- Links shaft, magnet ring and propeller of a flooded thruster motor, and passes ahead thrust to a bearing.
- Datum: the bearing's flange face, 12 mm across. Distances run away from it along the shaft; leave 0.1 of play.
- Stator windings reach to 1.0, at radii up to 12.8.
- Magnet ring: bore 33, outside 36, its end at 4.5; to be bonded.
- Shaft: 6.03 mm press seat, with a head that bears at 8.0. Shaft and screws are stainless steel 316, and go in with PTFE barrier paste.
- Propeller hub: bore 36.2, flat floor at 8.0, two M3 screws at radius 10 that reach 5 mm past the floor.
- The hub has four 5 mm outlets at radius 12.5, at 60, 120, 240 and 300° from one screw. Water and sand must get out of the motor that way.
- 64 N thrust and 0.67 N m, up to 3,770 rpm, in sea water.
- Annual need: 1,800.

Magnets, shaft and thrust face must run true to each other, so all three seats are turned in one chucking from 6061. The metal is left bare, so wear and corrosion of the thrust face are to be tested. The barrier paste keeps the sea out of the shaft's seat and the threads.

A 12 mm boss, matched to the bearing's flange, meets it with 0.1 mm of play. About 67 mm² of contact carries 64 N at 1 MPa. A groove 0.2 mm deep across the boss brings water to that face.

The disc behind starts 2 mm from the bearing, which clears the windings by 1 mm. Its spigot is 32.94 mm across and leaves a thin bond line in the magnet ring; the 36 mm shoulder stops the ring and fills the hub's bore. The shaft's bore is 6 mm, for 0.03 of interference.

The disc is 6 mm thick, so both M3 threads can use the screws' full 5 mm. Four 5 mm holes line up with the hub's outlets, and lie clear of screws and spigot edge.

The model, in build123d:

```python
"""Rotor base. The bearing's flange face, the brief's datum, lies at z = -14, and the brief's distances run from it toward -z."""

import math
from build123d import *

LEAD_IN = 0.3
GLUE_GAP = 0.06
ROOT_R = 0.6
SPINDLE_Z0 = -13
BUSH_FLANGE = 1
CAN_D = 36
CAN_BORE = 33
CAN_Z0 = -18.5
SHAFT_D = 6
END_PLAY = 0.1
ROTOR_Z0, ROTOR_Z1, THRUST_FACE_R, PROP_SCREW_R = -22, -16, 6, 10
WATER_GROOVE_D, WATER_GROOVE = 6, 0.2  # wets the thrust face
FLUSH_D, FLUSH_R, FLUSH_ANGLES = 5, 12.5, (60, 120, 240, 300)  # water and sand leave the motor through these holes and the hub's outlets
ROTOR_HUB_Z = SPINDLE_Z0 - BUSH_FLANGE - END_PLAY
BASED = (Align.CENTER, Align.CENTER, Align.MIN)
CUT = Mode.SUBTRACT


def polar(r, angle, z=0):
    return Vector(r * math.cos(math.radians(angle)), r * math.sin(math.radians(angle)), z)


def outline(points, plane=Plane.XZ, rounded=()):
    """A closed polygon as a sketch; on XZ it is the half section (radius, height) of a round piece. Corners named in rounded get the radius ROOT_R; this turned part names none."""
    with BuildSketch(plane) as sketch:
        with BuildLine():
            Polyline(*points, close=True)
        make_face()
        for corner in rounded:
            fillet(sketch.vertices().sort_by_distance(corner)[0], ROOT_R)
    return sketch.sketch


def rod(d, start, length, way=(0, 0, 1), mode=Mode.ADD):
    with Locations(Plane(origin=start, z_dir=way)):
        Cylinder(d / 2, length, align=BASED, mode=mode)


def hole(d, start, depth, way=(0, 0, -1)):
    rod(d, start, depth, way, CUT)


FLUSH_HOLES = [tuple(polar(FLUSH_R, angle))[:2] for angle in FLUSH_ANGLES]
ROTOR_SPIGOT_R = (CAN_BORE - GLUE_GAP) / 2
ROTOR_SECTION = [(SHAFT_D / 2 + LEAD_IN, ROTOR_Z0), (CAN_D / 2 - 0.4, ROTOR_Z0), (CAN_D / 2, ROTOR_Z0 + 0.4), (CAN_D / 2, CAN_Z0), (ROTOR_SPIGOT_R, CAN_Z0), (ROTOR_SPIGOT_R, ROTOR_Z1 - 0.4), (ROTOR_SPIGOT_R - 0.4, ROTOR_Z1),
                 (THRUST_FACE_R, ROTOR_Z1), (THRUST_FACE_R, ROTOR_HUB_Z), (SHAFT_D / 2 + LEAD_IN, ROTOR_HUB_Z), (SHAFT_D / 2, ROTOR_HUB_Z - LEAD_IN), (SHAFT_D / 2, ROTOR_Z0 + LEAD_IN)]

with BuildPart() as part:
    revolve(outline(ROTOR_SECTION), Axis.Z)
    with Locations((PROP_SCREW_R, 0), (-PROP_SCREW_R, 0)):
        Hole(3 / 2)
    with Locations(*FLUSH_HOLES):
        Hole(FLUSH_D / 2)
    hole(WATER_GROOVE_D, (0, -CAN_D / 2, ROTOR_HUB_Z - WATER_GROOVE + WATER_GROOVE_D / 2), CAN_D, (0, 1, 0))

result = part.part
```
